- Datum: the pivot axis of a marking lever, at the middle of the lever's thickness. "Ahead" is toward the marking tip.
- The fork holds the lever's 8 mm pivot pin, 30 mm long. The pin is fixed in the fork, and the lever turns on it by 4.8° each way.
- Lever: 12.7 mm thick, 20 mm high, ending 10 mm behind the pivot.
- Support: an upright steel face parallel to the lever, 40 mm to one side. It reaches 1 mm above the pivot and has holes for two M6 screws, 9 mm below the pivot, 7 mm behind and 9 mm ahead.
- Load: 422 N upward on the pin, 30 times a minute.
- Room: finished work passes 24 mm below the pivot; the tip, 8 mm thick, stands 30 mm ahead.
- The pin must be replaceable. Quantity: 6 a year.

The lever has to be held on both sides, yet the support is on one side only. So one block reaches out from the support and is slotted: 46 x 55 x 36 mm, milled from 6061.

The slot is 13 mm wide, 0.15 mm wider than the lever on each side. Its round end leaves 9.5 mm of metal joining the cheeks. The outer cheek is 8.5 mm thick; the inner one runs back to the support.

The upward load levers the block about the top of the support: 422 x 40/10 = 1.7 kN on two M6 screws. Their threads are 12 mm deep, since aluminium needs a longer grip than steel.

Both cheeks are reamed in line, slightly under 8 mm to grip the pin. The bore goes right through, so with the fork off the pin can be driven out. The underside is 20 mm below the pivot and clears the work by 4 mm.

CAD program (build123d, mm):

```python
"""Lever fork. Drawn about the pivot."""

from build123d import *

PITCH = {3: 0.5, 4: 0.7, 5: 0.8, 6: 1, 8: 1.25, 10: 1.5, 20: 2.5}  # ISO 261
LEAD_IN, TIGHT = 0.4, 0.02  # a hole that grips a dowel is reamed so much under
WORK_R = 235
PIVOT_X = -30
PIVOT_Z = 853
PIVOT_D = 8
LEVER_H = 20
FORK_GAP = 13
FORK_X, FORK_Y, FORK_Z, FORK_SCREW_X, FORK_SCREW_Z = (-58, -12), (220, 275), (833, 869), (-37, -21), 844
FOOT = (Align.CENTER, Align.CENTER, Align.MIN)
DOWN = (0, 0, -1)
BACK = (0, 1, 0)
FRONT = (0, -1, 0)


def facing(point, way):
    """A place whose z axis points that way."""
    return Plane(Vector(point), z_dir=Vector(way)).location


def drill(d, depth, mouths, way=DOWN):
    with Locations(*[facing(mouth, way) for mouth in mouths]):
        Cylinder(d / 2, depth, align=FOOT, mode=Mode.SUBTRACT)


def countersink(d, mouths, way=DOWN):
    with Locations(*[facing(mouth, way) for mouth in mouths]):
        Cone(d / 2, d / 8, d * 3 / 8, align=FOOT, mode=Mode.SUBTRACT)


def tap(d, depth, mouths, way=DOWN, pitch=None):
    """A blind thread; the tap drill runs three pitches deeper."""
    pitch = pitch or PITCH[d]
    drill(d, depth, mouths, way)
    drill(round(d - pitch, 1), depth + 3 * pitch, mouths, way)


def ream(d, depth, mouths, way=DOWN):
    """An H7 seat with its lead-in."""
    drill(d, depth, mouths, way)
    countersink(d + 2 * LEAD_IN, mouths, way)


def slab(x, y, z, mode=Mode.ADD):
    """A box between two limits along each axis."""
    with Locations((sum(x) / 2, sum(y) / 2, sum(z) / 2)):
        Box(*(abs(b - a) for a, b in (x, y, z)), mode=mode)


x, y, z = [v - PIVOT_X for v in FORK_X], [v - WORK_R for v in FORK_Y], [v - PIVOT_Z for v in FORK_Z]
with BuildPart() as fork:
    slab(x, y, z)
    with BuildSketch():
        SlotCenterPoint((x[1], 0), (-LEVER_H / 2 - 2, 0), FORK_GAP)
    extrude(amount=FORK_Z[1] - FORK_Z[0], both=True, mode=Mode.SUBTRACT)
    ream(PIVOT_D - TIGHT, y[1] - y[0], [(0, y[0], 0)], BACK)  # right through, so that the pin can be driven out
    tap(6, 12, [(v - PIVOT_X, y[1], FORK_SCREW_Z - PIVOT_Z) for v in FORK_SCREW_X], FRONT)

result = fork.part
```
